A sliding cabinet door rolls on its foot, and one of these at each upper corner keeps it upright. Measure from the door's top and outer edge. The hollow stile is open at the head, 18.4 mm wide inside, with a 0.8 mm edge wall; a slot in that wall lets a 4.2 mm screw sit anywhere from 42 to 49 mm down. Above runs a track 22.4 mm wide inside, from 15.4 mm to its roof at 36.6 mm above the door. With the door shut, a cabinet flange stands 10 mm in from the door's edge and reaches down to 10 mm above the door. In use the door must lift less than 3 mm; for hanging it must lift more. A knock may put 50 N across the track. 80,000 a year.

The guide has to slide quietly on painted steel and change height, so it is a PA6 moulding with a plug in the stile and a wider head in the track.

The head is 21 mm wide, which leaves 0.7 mm each side, and 30 mm high. Set 5.5 mm above the door, it stands 20 mm deep in the track and 1.1 mm under the roof, so the door cannot lift 3 mm. Let down on to the stile, it leaves 6.6 mm for hanging.

The head starts 17 mm in from the door's edge, 7 mm clear of the cabinet flange. The plug is 18 mm wide and 58 mm high. A boss with a pilot hole for the tapping screw sits 49 mm below the shoulder, to match the slot.

Walls are 2 mm, cored from one open side with 1° of draft, so the mould needs no slides. A 50 N knock 25 mm above the shoulder stresses the head by under 2 MPa.

The part in FreeCAD (millimetres):

```python
"""Guide. Cored block: its plug fills the stile's open head; its wider head runs in the track, set back so as to stop short of the cabinet flange.

The origin lies at the door's outer edge and at the height of the shoulder, which is 5.5 mm above the door's top once set; y runs into the door, z up."""

import math

import FreeCAD as App
import Part
from FreeCAD import Vector

SHEET = 0.8
GUIDE_SCREW, PILOT = (4.2, 13, 8, 3.5), 0.75  # pan-head tapping screw, and its pilot hole as a share of its diameter
GUIDE_SCREW_Z = 49
GUIDE_W, GUIDE_H, GUIDE_HEAD_L, PLUG_W, PLUG_H, GUIDE_L, GUIDE_WALL = 21, 30, 19, 18, 58, 36, 2
BOSS_D, BOSS_L = 8.4, 14
TAPER = math.radians(1)
HAIR = 1e-5


def rounded(width, bottom, top, radii, y, inset=0):
    """Rectangular wire across y, moved inwards by the inset; the radii run from the lower +x corner by way of the upper ones, 0 for a sharp corner."""
    corners = []
    for radius, sx, sz, z, start in zip(
        radii, (1, 1, -1, -1), (-1, 1, 1, -1), (bottom, top, top, bottom), (-90, 0, 90, 180)
    ):
        r = radius - inset if radius else 0
        x = sx * (width / 2 - inset - r)
        z -= sz * (inset + r)
        angles = [math.radians(start + turn) for turn in (0, 45, 90)]
        corners.append((r, [Vector(x + r * math.cos(a), y, z + r * math.sin(a)) for a in angles]))

    edges = []
    for i, (r, points) in enumerate(corners):
        edges.append(Part.LineSegment(corners[i - 1][1][2], points[0]).toShape())
        if r:
            edges.append(Part.Arc(*points).toShape())
    return Part.Wire(edges)


def tapered(section, length, mouth=None):
    """Block on a section drawn in the rim's plane, narrowing from the rim (or from its own mouth there) inwards."""
    start = rounded(*(mouth or section), GUIDE_L)
    inset = length * math.tan(TAPER)
    end = rounded(*section, GUIDE_L - length, inset)
    return Part.makeLoft([start, end], True)


def cone(r1, r2):
    return Part.makeCone(r1, r2, BOSS_L, Vector(0, SHEET, -GUIDE_SCREW_Z), Vector(0, 1, 0))


pilot = PILOT * GUIDE_SCREW[0] / 2

plug = (PLUG_W, -PLUG_H, GUIDE_WALL)
# a hair more radius at the mouth of the +x corner lets the chamfer run through corner and side as one sweep
mouth = (*plug, (4 + HAIR, 0, 0, 4))
plug = tapered((*plug, (4, 0, 0, 4)), GUIDE_L - SHEET, mouth)
plug = plug.makeChamfer(0.6, [e for e in plug.Edges if e.CenterOfMass.y < SHEET + 0.1])

head = tapered((GUIDE_W, 0, GUIDE_H, (0, 4, 4, 0)), GUIDE_HEAD_L)

head_core = (GUIDE_W - 2 * GUIDE_WALL, GUIDE_WALL, GUIDE_H - GUIDE_WALL, (2, 2, 2, 2))
head_core = tapered(head_core, GUIDE_HEAD_L - GUIDE_WALL)

plug_core = (PLUG_W - 2 * GUIDE_WALL, GUIDE_WALL - PLUG_H, 0, (2, 2, 2, 2))
plug_core = tapered(plug_core, GUIDE_L - SHEET - GUIDE_WALL)

guide = plug.fuse(head).removeSplitter()
guide = guide.cut(head_core).cut(plug_core)
guide = guide.fuse(cone(BOSS_D / 2, BOSS_D / 2 - 0.3)).removeSplitter()

floor_edges = [e for e in guide.Edges if abs(e.CenterOfMass.y - SHEET - GUIDE_WALL) < 0.1]
guide = guide.makeFillet(0.6, floor_edges)
guide = guide.cut(cone(pilot + 0.1, pilot - 0.05))

result = guide
Part.show(result)
```
